This part fixes a prosthetic hand to the forearm and carries its turning wrist. Heights are from the forearm ring's rim, positive toward the hand.

- Forearm ring: bore 45.0 mm, rim 49 mm across; four M3 screws enter radially at 45, 135, 225 and 315 degrees, at -6.9.
- At +1.5 sits a bronze bush: flange 32 mm, neck 21.05 x 5.7 mm, pressed in.
- At -4.5 a 35.5 mm friction washer presses upward with 830 N. Washer, spring and nut need 5.2 mm of depth.
- At -10.1 a 44.6 mm end plate, 1.4 mm thick, is held by four M1.6 x 5 screws on a 20.1 mm radius, at 0, 90, 180 and 270 degrees.
- A 3.02 mm pin on the hand, at radius 18.2 mm and at the 90 degree mark in mid-turn, reaches down to -0.5. It must stop at 90 degrees either way.
- Loads: 7.4 N m bending, 78 N pull, 3 N m twist. Sweat.
- 300 a year.

Nearly every face is round about one axis, so I turn the ring from both ends in 6061-T6 and hard anodise it against sweat and the rubbing washer.

The body is 44.9 mm, which leaves 0.1 mm in the forearm ring, and a 49 x 1.5 mm shoulder stops on the rim. A 6 mm web stands between bush and washer. It is longer than the bush's neck, so the washer bears on the ring and not on the bush.

Below the web a 36.2 mm recess takes the washer, spring and nut. The wall round it is 4.35 mm thick, enough for the M3 threads, and it leaves 1.2 mm between the M1.6 holes and the recess.

The pin runs in a milled groove 3.4 mm wide and 2.5 mm deep. Its arc runs 89.4 degrees each way, and the pin's side play adds the last 0.6. The web keeps 3.5 mm under it.

CAD program (CadQuery, mm):

```python
"""Wrist ring. z points to the hand; z = 0 is the end plate's outer face, 11.5 mm below the forearm ring's rim."""

import math
import cadquery as cq

WRIST_D, WRIST_RANGE, END_PLATE_T, RING_TOP = 44.9, 180, 1.4, 13  # the ring plugs into the forearm's 45 mm lamination ring, with 0.1 of play
RING_SHOULDER_D, RING_SHOULDER, SOCKET_SCREW_Z, SOCKET_SCREWS = 49, 1.5, 4.6, (45, 135, 225, 315)
RECESS_D, RECESS_TOP, RING_BORE = 36.2, 7, 21
WRIST_EDGE = 0.4
WRIST_STOP_R, WRIST_GROOVE, END_SCREW_R = 18.2, 2.5, 20.1
END_SCREWS = [(END_SCREW_R, 0), (0, END_SCREW_R), (-END_SCREW_R, 0), (0, -END_SCREW_R)]
END_TAP = (1.6, 4.3, 5.5)
PITCH = {1.6: 0.35, 2: 0.4, 3: 0.5, 8: 1.25}


def tapped(places, d, thread, drilled):
    """A tapped hole at each of the places: the thread at its major diameter, and the tap drill beyond it."""
    threads = places.circle(d / 2).extrude(thread)
    drills = places.circle((d - PITCH[d]) / 2).extrude(drilled, combine=False)
    return threads.union(drills)


def about_swing(r, angle):
    """(x, y) of the point at radius r and at this angle from +y toward +x."""
    return (r * math.sin(math.radians(angle)), r * math.cos(math.radians(angle)))


ring = (
    cq.Workplane("XY", origin=(0, 0, END_PLATE_T))
    .circle(WRIST_D / 2)
    .extrude(RING_TOP - END_PLATE_T)
    .faces(">Z")
    .workplane()
    .circle(RING_SHOULDER_D / 2)
    .extrude(-RING_SHOULDER)
    .faces("<Z")
    .workplane(origin=(0, 0, END_PLATE_T))
    .cboreHole(RING_BORE, RECESS_D, RECESS_TOP - END_PLATE_T)
    .faces("<Z or >Z")
    .edges()
    .chamfer(WRIST_EDGE)
)

# groove of the stop pin
swing = WRIST_RANGE / 2 - 0.6
inner, outer = WRIST_STOP_R - 3.4 / 2, WRIST_STOP_R + 3.4 / 2
groove = (
    cq.Workplane("XY", origin=(0, 0, RING_TOP))
    .moveTo(*about_swing(outer, -swing))
    .threePointArc(about_swing(outer, 0), about_swing(outer, swing))
    .tangentArcPoint(about_swing(inner, swing), relative=False)
    .threePointArc(about_swing(inner, 0), about_swing(inner, -swing))
    .tangentArcPoint(about_swing(outer, -swing), relative=False)
    .close()
    .extrude(-WRIST_GROOVE)
)
ring = ring.cut(groove)

# M3, for the lamination ring's screws
socket_screw = cq.Workplane("YZ", origin=(WRIST_D / 2, 0, SOCKET_SCREW_Z)).circle(1.5).extrude(-6)
for angle in SOCKET_SCREWS:
    ring = ring.cut(socket_screw.rotate((0, 0, 0), (0, 0, 1), angle))

end_screws = cq.Workplane("XY", origin=(0, 0, END_PLATE_T)).pushPoints(END_SCREWS)
ring = ring.cut(tapped(end_screws, *END_TAP))

result = ring
```
